A relay's 230 V coil is wound on this part, which insulates it from core and yoke. Sizes are in mm from the core's axis at the yoke's inner face: x across, y down, z forward.
- Core: 5.5 shank to z 13.9, then a 7.0 pole.
- Winding: 23,500 turns at 710 a mm², at most 13.2 across.
- Yoke: 1.5 plate with side notches, x ±6.1 to ±7.3, 2.6 high round y 4.0.
- Two 0.6 round pins take the wire's ends. They enter from the sides at y 4.0, z 1.15, reach in to x ±4.7 and bend from x ±7.4 outwards.
- Room: 8.4 above, 8.8 below, 9.2 to each side. Up to z 6, a lamp holder fills the corners beyond x ±6.7 and more than 6.7 above the axis.
- 115 °C, V-0, 1,000,000 a year.

The winding needs 23,500 / 710 = 33 mm². A 7.2 mm tube and 11.0 mm between the cheeks give (13.2 - 7.2) / 2 x 11.0 = 33 mm².

It is injection moulded in PBT-GF30 V0, which stays stiff at 115 °C. Groove, channels and pin holes all open sideways, so two slides form them.

Six lands in the bore press on the core by 0.04 mm. The flutes between them leave at least 0.75 mm of wall under the wire. Two keys, 2.3 mm high, lie in the yoke's notches and stop the bobbin turning.

The front cheek is 0.8 mm thick. The rear one is 2.0 mm, because it holds the pins and has a channel for each wire end. The channels keep the ends off the layers, where the voltage between them is high. Square 0.56 mm holes grip each round pin on four flats over 2.6 mm, and a 0.8 mm wall screens the pins from the yoke. The rear cheek's upper corners are cut off to clear the lamp holder.

CAD program (CadQuery, mm):

```python
"""Bobbin."""

from math import radians, sqrt, tan
import cadquery as cq

BLADE_W = 2.6
PITCH = 4.4
POLES = [(i - 1.5) * PITCH for i in range(4)]
DRAFT, TIGHT, CLOSE, PLAY, ROOM = 0.5, 0.04, 0.05, 0.1, 0.3
YOKE_T = 1.5
YOKE_Y = -12.1
HINGE_Y = 5.3
PLATE_X = 7.3
NOTCH_X, NOTCH_Z, NOTCH_H = 6.1, 19.8, 2.6
CORE_Z = 23.8
CORE_D = 5.5
POLE_H = 2.0
CORE_L = HINGE_Y - YOKE_Y - YOKE_T
SHANK_L = CORE_L - POLE_H
BOBBIN_L, CHEEK_T, REAR_T, CHEEK_H, FRONT_W, REAR_W = SHANK_L - PLAY, 0.8, 2.0, 15.0, 15.4, 17.0
TUBE_D = 7.2
FLUTE_R = 1.6
KEY_Y, CHANNEL_Y, CHANNEL_W, CHANNEL_DEEP = CORE_Z - NOTCH_Z, 2.4, 0.5, 0.6  # the wire's ends lie in channels of the rear cheek
PIN_D = 0.6
PIN_R = 0.8
PIN_IN = 3.5
PIN_AT = 1.15
PIN_X = POLES[-1] + (BLADE_W + PIN_D) / 2


def level(z):
    return cq.Workplane("XY", origin=(0, 0, z))


def pair(z, u0, u1, v0, v1, height):
    """Two blocks from level z, by their edges, the same on both sides of the middle."""
    u, v = (u0 + u1) / 2, (v0 + v1) / 2
    return level(z).pushPoints([(u, v), (-u, v)]).rect(u1 - u0, v1 - v0).extrude(height)


def bobbin_hollows(r=REAR_W):
    """The room for the wire out to r, with draft on the cheeks, and the ways of its ends to the pins."""
    z0, z1, lean = REAR_T, BOBBIN_L - CHEEK_T, (r - TUBE_D / 2) * tan(radians(DRAFT))
    mouth, foot = PIN_X - PIN_R - PLAY, sqrt((TUBE_D / 2) ** 2 - CHANNEL_Y**2) + CLOSE
    room = (
        cq.Workplane("XZ")
        .polyline([(TUBE_D / 2, z0), (r, z0 - lean), (r, z1 + lean), (TUBE_D / 2, z1)])
        .close()
        .revolve(360, (0, 0, 0), (0, 1, 0))
    )
    # channels keep both ends away from the layers
    channels = pair(z0 - CHANNEL_DEEP, foot, mouth, CHANNEL_Y, CHANNEL_Y + CHANNEL_W, 2 * CHANNEL_DEEP)
    # recesses for the pins; a thin wall screens them from the yoke
    recesses = pair(CHEEK_T, mouth, r, CHANNEL_Y, CHEEK_H, z0)
    # square holes: a round pin beds into the four flats without bursting them
    holes = (
        level(PIN_AT)
        .pushPoints([(-PIN_X, KEY_Y), (PIN_X, KEY_Y)])
        .box(2 * PIN_IN, PIN_D - TIGHT, PIN_D - TIGHT)
    )
    return room.union(channels).union(recesses).union(holes)


x, y = REAR_W / 2, CHEEK_H / 2

# the rear cheek's upper corners clear the lamp holder
rear = (
    cq.Workplane("XY")
    .polyline([(x - 2.8, -y), (x, 2.8 - y), (x, y), (-x, y), (-x, 2.8 - y), (2.8 - x, -y)])
    .close()
    .extrude(BOBBIN_L / 2)
    .edges("|Z")
    .fillet(1.0)
)
front = level(BOBBIN_L / 2).rect(FRONT_W, CHEEK_H).extrude(BOBBIN_L / 2).edges("|Z").fillet(2.0)

# they lie in the yoke's notches
h = (NOTCH_H - ROOM) / 2
keys = (
    pair(0, NOTCH_X + ROOM, PLATE_X + ROOM, KEY_Y - h, KEY_Y + h, 0.2 - YOKE_T)
    .edges("|Z")
    .fillet(0.4)
)

# the bore is fluted, and its six lands are pressed on the core
fluted = (
    cq.Sketch()
    .circle((CORE_D - TIGHT) / 2)
    .parray(CORE_D / 2 + PLAY - FLUTE_R, 0, 360, 6)
    .circle(FLUTE_R)
    .reset()
    .clean()
)
bore = cq.Workplane("XY").placeSketch(fluted).extrude(BOBBIN_L)
lead_in = cq.Solid.makeCone(CORE_D / 2 - PLAY, CORE_D / 2 + 0.2, ROOM, pnt=cq.Vector(0, 0, BOBBIN_L - ROOM))

result = (
    rear.union(front)
    .cut(bobbin_hollows())
    .union(keys)
    .cut(bore)
    .cut(cq.Workplane(obj=lead_in))
)
```
